In a tunnel sprayer's concrete pump, two delivery cylinders are clamped lengthwise between two steel walls, and at each wall this part keeps their ends in place sideways. From the middle between them, the cylinders (170 mm outside) lie 105 mm to either side and end on 2 mm gaskets against the wall, M20 tie rods pass 80 mm above and below the middle, a bearing housing of 130 mm diameter sits 182 mm above it, and one wall reaches only 110 mm up. A filled cylinder weighs about 73 kg and is jolted at every stroke, while the concrete's thrust goes through walls and rods; 120 are needed a year.

The tie rods carry the thrust, so this part only has to locate. A plate with two holes, welded to the wall, is enough. It is laser-cut from 10 mm S235.

The holes are 171 mm, 1 mm over the cylinders. After the 2 mm gasket, 8 mm of each cylinder still sits in the plate. That holds it sideways and also centres the gasket. A play of 0.15 mm would be too tight: the laser cut and the tube's outside can each be some tenths of a millimetre out, and welding pulls the plate, so a cylinder might not go in. The cylinders' designer is asked to have any end that measures over 170 mm turned down to it, over the last 10 mm. The 0.5 mm all round that this leaves still locates cylinder and gasket.

The outline is a slot of 420 x 210 mm, which leaves an even 19.5 mm rim round both holes. It ends 105 mm above the middle, inside the shorter wall's 110 mm and about 12 mm below the bearing housing. Two 22 mm holes let the middle tie rods through. The plate is symmetrical, so the same piece fits either wall.

The model, in CadQuery:

```python
"""Cylinder seat."""

import cadquery as cq

CLEAR = {3: 3.2, 5: 5.5, 6: 6.6, 8: 9, 10: 11, 12: 13.5, 16: 17.5, 20: 22, 24: 26}  # ISO 273 clearance holes
SEAT_PLAY = 1  # of the cylinders in their holes, on the diameter; laser cut, tube and weld distortion take up some of it
PORT_X = 105
BARREL_D = 170
SEAT_PLATE = (420, 210, 10)
TIE_ROD_X = 235
TIE_ROD_Z = 80
TIE_RODS = [(x, z) for x in (-TIE_ROD_X, 0, TIE_ROD_X) for z in (-TIE_ROD_Z, TIE_ROD_Z)]


def two(pitch):
    return [(-pitch / 2, 0), (pitch / 2, 0)]


def make_cylinder_seat():
    return (
        cq.Workplane("XY")
        .slot2D(*SEAT_PLATE[:2])
        .pushPoints(two(2 * PORT_X))
        .circle((BARREL_D + SEAT_PLAY) / 2)
        .pushPoints([(x, z) for x, z in TIE_RODS if x == 0])
        .circle(CLEAR[20] / 2)
        .extrude(SEAT_PLATE[2])
    )


result = make_cylinder_seat()
```
